- Shuts the 0.2 litre water tank in the tail of a round floor robot, tight for life.
- Datum: the robot's vertical axis and the floor; x sideways, y rearward, z up.
- The ABS tank's rim is at z 61.6. Its outside is an arc of 156 mm radius behind a straight front at y 99.2.
- The water room's walls are 2.5 mm thick at front and rear, but 2.2 mm at the rear from x ±31.5 outward, where the outside is sunk by 0.3 mm up to the rim; its sides are at x ±90.3. Beyond them lie two dry pockets, whose latch buttons the cover keeps in.
- The tank slides out rearward under a shell edge at z 64.4. Pushed home, it can go 0.5 mm past its place.
- Parts of the robot, the lid's hinge arms and the dock board, hang from above to z 58.8, within x ±36 and y 123 to 147.1, and must pass out over the tank's front. The tank's front wall is notched for this, down to z 55.7, 75.6 mm wide at the notch's floor and with sides at 45 degrees.
- The tank is filled by hand through a 14 mm hole with a soft plug, at (58, 118). The plug's head, 1.4 mm thick, reaches 16 mm from the hole's centre.
- 60,000 a year.

A joint that must stay tight for life, between two ABS parts at this volume, suits ultrasonic welding. The cover carries a ridge 0.4 mm high that melts into the tank's rim. The ridge runs all round the water room and down through the notch without a break. A tongue, 2 mm deep inside the walls, locates the cover first.

The plate is 2 mm thick, so its top is at 63.6 mm and passes the shell's edge by 0.8 mm. A trough sinks to 57.7 mm, 1.1 mm below the hanging parts. It is 74 mm wide at its floor and open at the front, so those parts leave it as the tank is drawn out. Its sides slope at 45 degrees, which lets the weld ridge climb them.

The trough's rear end is an arc of 152 mm radius at its floor, and leans back by 2 degrees. At x ±36 and near z 62, where the hanging parts reach farthest back, it stands 0.7 mm behind them, so 0.2 mm is left when the tank is pushed 0.5 mm past its place. An arc of 151.5 mm would stand only 0.2 mm behind them, and strike them. The outside of this end can't move back too, as it comes within 0.2 mm of the tank's rear wall; the trough's own wall is therefore 1.2 mm thick here.

The filler hole lies in a dip 1.6 mm deep, so the plug's head stays below the surface. The dip runs on past the plug to leave room for a fingertip.

CAD program (FreeCAD, mm):

```python
"""Tank cover."""

import math
import FreeCAD as App
import Part
from FreeCAD import Vector

WALL = 2
CORNER_R = WALL / 2  # where the trough's walls meet, inside
SIDES = (1, -1)
WELD = 0.4  # the ridge that melts in an ultrasonic weld; the cover is drawn in its place after the weld, with the ridge sunk into the tank's rim
SHELL_R = 156
TANK_Y = 99.2
TANK_TOP = 61.6
TANK_WALL = 2.5
POCKET_X = 92
FILL_AT = (58, 118)
FIELD_DEEP = 0.3
CHANNEL_HALF, CHANNEL_R, CHANNEL_Z = 37, 152, 57.7  # the rear arc clears the hinge arms even when the tank is pushed 0.5 past its place


def polar(r, angle, about=(0, 0)):
    return about[0] + r * math.cos(math.radians(angle)), about[1] + r * math.sin(math.radians(angle))


def path(*steps):
    """A closed outline: a point ends a line, a pair of points (on the way, end) an arc."""
    edges, here = [], steps[0]
    for step in (*steps[1:], steps[0]):
        if isinstance(step[0], tuple):
            edges.append(Part.Arc(Vector(*here, 0), Vector(*step[0], 0), Vector(*step[1], 0)).toShape())
            here = step[1]
        elif math.dist(here, step) > 1e-6:
            edges.append(Part.LineSegment(Vector(*here, 0), Vector(*step, 0)).toShape())
            here = step
    return Part.Face(Part.Wire(edges))


def belted(*circles):
    """The outline of a belt round circles (x, y, r), given anticlockwise."""
    normals = [math.degrees(math.atan2(b[1] - a[1], b[0] - a[0]) - math.acos((a[2] - b[2]) / math.dist(a[:2], b[:2]))) for a, b in zip(circles, circles[1:] + circles[:1])]
    steps = []
    for (x, y, r), enter, leave in zip(circles, normals[-1:] + normals, normals):
        steps += [polar(r, enter, (x, y)), (polar(r, enter + (leave - enter) % 360 / 2, (x, y)), polar(r, leave, (x, y)))]
    return path(*steps)


def eased(solid, r):
    """A prism along Z with a radius on its upright edges."""
    return solid.makeFillet(r, [e for e in solid.Edges if e.BoundBox.ZLength > 1])


def segment(r, y):
    """What lies behind y of a disc."""
    x = math.sqrt(r * r - y * y)
    return path((-x, y), (x, y), ((0, r), (-x, y)))


def upright(outline):
    """An outline drawn in (x, z), stood up on the XZ plane."""
    return outline.rotated(Vector(0, 0, 0), Vector(1, 0, 0), 90)


def prism(outline, start, end, along="Z"):
    if along == "Y":
        return upright(outline).translated(Vector(0, start, 0)).extrude(Vector(0, end - start, 0))
    return outline.translated(Vector(0, 0, start)).extrude(Vector(0, 0, end - start))


def weld_ridge(x, z, way=1):
    """The section of a ridge that stands on z, with 74 degrees between its flanks."""
    return [(x - WELD, z), (x - WELD / 4, z + way * WELD), (x + WELD / 4, z + way * WELD), (x + WELD, z)]


def hinge_channel(grow, start, end=200):
    """The trough in the tank's top that the lid's hinge arms and the dock board hang in, inside (0) or outside.."""
    floor, top, half = CHANNEL_Z - grow, TANK_TOP + (3 if grow == 0 else 0), CHANNEL_HALF + 0.4 * grow
    trough = prism(path((-half, floor), (half, floor), (half + top - floor, top), (floor - top - half, top)), start, end, "Y")
    r = CHANNEL_R + 0.55 * grow
    rear = Part.makeCone(r, r + (top - floor) * math.tan(math.radians(2)), top - floor, Vector(0, 0, floor))
    return trough.common(rear)


def tank_ridge():
    """All round the water room, and down through the trough."""
    y, x, r, half, floor = TANK_Y + TANK_WALL / 2, POCKET_X - 0.85, SHELL_R - TANK_WALL / 2 - FIELD_DEEP / 2, CHANNEL_HALF + 0.4 * WALL, CHANNEL_Z - WALL

    def section(middle, z=TANK_TOP):
        return [*weld_ridge(middle, z, -1), (middle + WELD, z + 0.3), (middle - WELD, z + 0.3)]

    stations = [(s * reach, z) for s in (-1, 1) for reach, z in ((half, floor), (half + TANK_TOP - floor, TANK_TOP), (x + WELD, TANK_TOP))[::s]]
    wires = []
    for at, z in stations:
        points = [Vector(at, *point) for point in section(y, z)]
        wires.append(Part.makePolygon(points + points[:1]))
    front = Part.makeLoft(wires, True, True)

    turn = math.degrees(math.asin(x / r)) + 0.1
    rear = upright(path(*section(r))).revolve(Vector(0, 0, 0), Vector(0, 0, 1), 2 * turn)
    rear = rear.rotated(Vector(0, 0, 0), Vector(0, 0, 1), 90 - turn)

    return [front, rear, *[prism(path(*section(s * x)), y - 0.2, math.sqrt(r * r - x * x) + 0.2, "Y") for s in SIDES]]


def make_tank_cover():
    """A tongue locates it, a ridge welds it, and the filler lies in a dip."""
    top = TANK_TOP + WALL

    def tongue(inset):
        r, y, x = SHELL_R - inset, TANK_Y + inset, POCKET_X + 0.8 - inset
        rear = math.sqrt(r * r - x * x)
        outline = path((-x, y), (x, y), (x, rear), ((0, r), (-x, rear)))
        return eased(prism(outline, TANK_TOP - 2, TANK_TOP), TANK_WALL / 2)

    def dip(grow):
        return belted((*FILL_AT, 10.5 + grow), (FILL_AT[0] + 16, FILL_AT[1], 6 + grow))

    plate = eased(prism(segment(SHELL_R, TANK_Y), TANK_TOP, top), 0.5)
    cover = plate.multiFuse([
        tongue(TANK_WALL + 0.15).cut(tongue(TANK_WALL + 1.4)),
        prism(dip(WALL), TANK_TOP - 1.6, TANK_TOP),
        hinge_channel(WALL, TANK_Y),
    ]).removeSplitter()

    # the trough's roots under the plate, between the front and rear of the tongue
    roots = [e for e in cover.Edges
             if abs(e.CenterOfMass.z - TANK_TOP) < 0.1
             and abs(e.CenterOfMass.x) < CHANNEL_HALF + 7
             and e.BoundBox.XLength < 0.1
             and e.BoundBox.ZLength < 0.1
             and e.BoundBox.YLength > 40]
    cover = cover.makeFillet(WALL, roots)
    cover = cover.multiFuse(tank_ridge()).removeSplitter()

    # a radius on every edge of the trough but those of its mouth
    trough = hinge_channel(0, TANK_Y - 3)
    trough = trough.makeFillet(CORNER_R, [e for e in trough.Edges if e.BoundBox.ZMin < TANK_TOP])

    cover = cover.cut(prism(dip(0), top - 1.6, top))
    cover = cover.cut(Part.makeCylinder(7, top - TANK_TOP + 2, Vector(*FILL_AT, TANK_TOP - 2)))
    cover = cover.cut(trough)
    return cover.removeSplitter()


result = make_tank_cover()
Part.show(result)
```
